This is the visible front of a wall air register, and it carries the damper box behind it. 300,000 a year.

Positions are from the centre of its front.
- Covers a duct opening of 203.2 x 101.6 mm by at least 20 mm all round; no larger than 275 x 165 mm.
- Two No. 8 oval-head screws at 114.5 mm left and right.
- Sends air evenly left and right; 100 m³/h at under 50 Pa.
- The box is 91 mm high and 186 mm long. Its feet are welded to the back: 14 mm strips above and below it, and two feet 93 to 107 mm to the right, from 38.5 mm up and down.
- The feet, up to 1.2 mm thick, must stay clear of the wall.
- A lever arm passes through 98 to 99.5 mm to the right, sweeping 14 mm down to 15 mm up. The face goes on over its bent thumb tab.
- Under 0.25 kg, white, occasional condensation, lowest cost.

Fourteen separate slats would cost too much, so the louvres are lanced from the face: 0.6 mm DC01, about 185 g, made in a progressive die and a forming die. Each flap is 9.5 mm wide and leans back 45 degrees, which leaves a throat of 6.7 mm and about 8,070 mm² in all. The flaps lean opposite ways on either side of a 15.2 mm centre bar. The lips between them are raised up to 1.2 mm; the outermost lip on each side has only a low crest and stays joined to the margin.

The face is 247.9 x 146.1 mm and covers the opening's edges by 22 mm. Its rim turns back 4.8 mm, which keeps the feet off the wall. The 5 mm screw holes sit in dimples 2 mm deep, so the oval heads are sunk. The lever slot is 4.5 mm wide, with most of its spare width on the outer side, where the bent tab has to pass at a slant. It is 70 mm long. Paint goes on after welding.

The part in FreeCAD (millimetres):

```python
"""Face."""

from math import atan2, cos, radians, sin, tan
import FreeCAD as App
import Part
from FreeCAD import Vector

FACE_L, FACE_H = 247.9, 146.1
FACE_T, RIM = 0.6, 4.8  # thickness, and depth of the turned-back rim
RIM_R = 1.5
RIM_CORNER = 1.8
SCREW_X, SCREW_D = 114.5, 5  # for two No. 8 oval-head screws, which the installer fits
DIMPLE_D, DIMPLE_FLOOR, DIMPLE_H, DIMPLE_R = 11, 5.5, 2, 3
SLOT_X, SLOT_Z, SLOT_W, SLOT_L = 99.6, -2.5, 4.5, 70
LOUVRES, LOUVRE_PITCH, LOUVRE_X, LOUVRE_L = 7, 12.7, 17.1, 86
LEAN, OPENING, TAPER, FLAP_R = 45, 9.5, 0.8, 1.5
FLAP_GAP, ROOT_CUT = 0.1, 1.2  # the lanced cut gapes, and runs past the flap's bend
CREST_H, CREST_R, CREST_RUN = 0.8, 2, 3
LIP_H, LIP_R, LIP_DRAW, LIP_RUN = 1.2, 5, 0.4, 8
LIP = LOUVRE_PITCH - OPENING
ROOTS = [LOUVRE_X + i * LOUVRE_PITCH for i in range(LOUVRES)]


def rounded(corners):
    """A closed wire from corners (x, y) or (x, y, radius)."""
    points = [Vector(c[0], c[1], 0) for c in corners]
    bends = []
    for i, (corner, p) in enumerate(zip(corners, points)):
        if len(corner) == 2:
            bends.append([p])
            continue
        r = corner[2]
        u = (points[i - 1] - p).normalize()
        v = (points[(i + 1) % len(points)] - p).normalize()
        half = u.getAngle(v) / 2
        middle = (u + v).normalize()
        bends.append([p + u * (r / tan(half)), p + middle * (r / sin(half) - r), p + v * (r / tan(half))])
    edges = []
    for i, bend in enumerate(bends):
        edges.append(Part.LineSegment(bends[i - 1][-1], bend[0]).toShape())
        if len(bend) == 3:
            edges.append(Part.Arc(*bend).toShape())
    return Part.Wire(edges)


def louvre_cut(inset=0):
    """The cut round a flap, from its root to its root."""
    end = LOUVRE_L / 2 - inset
    half = [(ROOT_CUT, end), (-ROOT_CUT / 2, end), (inset - OPENING, end - TAPER, FLAP_R - inset)]
    return half + [(x, -y, *r) for x, y, *r in half[::-1]]


def louvre_sections(lip_h):
    """Along a louvre: the place, and the corners of its front and of its back."""
    lean = radians(LEAN)
    half = [(0, 0, 0), (CREST_RUN, CREST_H, 0), (LIP_RUN, CREST_H, lip_h)]
    for side, rows in ((-1, half), (1, half[::-1])):
        for run, crest, lip in rows:
            edge, r = (LIP - LIP_DRAW, LIP_R) if lip else (LIP, CREST_R)
            front = [(-OPENING * cos(lean), -OPENING * sin(lean)), (crest / tan(lean), crest, r + FACE_T), (edge, lip)]
            back = [(front[0][0] + FACE_T * sin(lean), front[0][1] - FACE_T * cos(lean)),
                    (front[1][0] + FACE_T * tan(lean / 2), crest - FACE_T, r), (edge, lip - FACE_T)]
            yield side * (LOUVRE_L / 2 - run), front, back


def make_louvre(lip_h):
    """One louvre about its root."""
    outline = rounded(louvre_cut(FLAP_GAP) + [(ROOT_CUT, -LOUVRE_L), (OPENING, -LOUVRE_L), (OPENING, LOUVRE_L), (ROOT_CUT, LOUVRE_L)])
    sections = []
    for y, front, back in louvre_sections(lip_h):
        section = rounded(front + back[::-1])
        section.Placement = App.Placement(Vector(0, y, 0), App.Rotation(Vector(1, 0, 0), 90))
        sections.append(section)

    # the bend and the lip are lofted; the flap's tip, front and back are flat
    faces = Part.makeLoft([Part.Wire(s.Edges[2:7]) for s in sections], False, True).Faces
    for i in (0, 1, 7):
        edges = [s.Edges[i] for s in sections]
        points = [e.Vertexes[0].Point for e in edges] + [e.Vertexes[1].Point for e in edges[::-1]]
        faces.append(Part.Face(Part.makePolygon(points + points[:1])))
    faces += [Part.Face(sections[0]), Part.Face(sections[-1])]
    skin = Part.Compound(faces)
    skin.sewShape()
    blank = Part.Solid(skin.Shells[0])

    outline.translate(Vector(0, 0, -OPENING))
    return blank.common(Part.Face(outline).extrude(Vector(0, 0, 2 * OPENING)))


def at_louvres(shape, roots):
    return [
        shape.translated(Vector(x, 0, 0)).rotated(Vector(0, 0, 0), Vector(0, 0, 1), turn)
        for turn in (0, 180)
        for x in roots
    ]


def make_pan(inset, depth=RIM):
    """The solid behind the front (inset 0) or the back of the face, with the rim's radius and the dimples."""
    slope = atan2(DIMPLE_H, (DIMPLE_D - DIMPLE_FLOOR) / 2)
    grow = inset * tan(slope / 2)
    pan = Part.makeBox(
        FACE_L - 2 * inset, FACE_H - 2 * inset, depth - inset, Vector(inset - FACE_L / 2, inset - FACE_H / 2, -depth)
    )
    pan = pan.makeFillet(RIM_CORNER - inset, [e for e in pan.Edges if e.BoundBox.ZLength > 1])
    front = [e for e in pan.Edges if all(abs(v.Z + inset) < 1e-5 for v in e.Vertexes)]
    pan = pan.makeFillet(RIM_R - inset, front)
    for x in (SCREW_X, -SCREW_X):
        pan = pan.cut(
            Part.makeCone(DIMPLE_FLOOR / 2 + grow, DIMPLE_D / 2 + grow, DIMPLE_H, Vector(x, 0, -inset - DIMPLE_H))
        )
    # the mouths of the dimples are the largest circles
    mouths = [e for e in pan.Edges if isinstance(e.Curve, Part.Circle) and e.Curve.Radius > DIMPLE_D / 2 - 0.01]
    return pan.makeFillet(DIMPLE_R - inset, mouths)


outside, inside = make_pan(0), make_pan(FACE_T)
louvre, end_louvre = make_louvre(LIP_H), make_louvre(0)

screw_holes = [Part.makeCylinder(SCREW_D / 2, RIM, Vector(x, 0, -RIM)) for x in (-SCREW_X, SCREW_X)]
slot = Part.makeBox(SLOT_W, SLOT_L, RIM, Vector(SLOT_X - SLOT_W / 2, SLOT_Z - SLOT_L / 2, -RIM))
window = Part.Face(rounded(louvre_cut() + [(LIP, -LOUVRE_L / 2), (LIP, LOUVRE_L / 2)])).extrude(Vector(0, 0, -RIM))

face = outside.cut(inside).cut(screw_holes + [slot])
face = face.cut(at_louvres(window, ROOTS))
louvres = at_louvres(louvre, ROOTS[:-1])
louvres += at_louvres(end_louvre, ROOTS[-1:])  # its lip stays joined to the margin
face = face.fuse(louvres).removeSplitter()

result = face
Part.show(result)
```
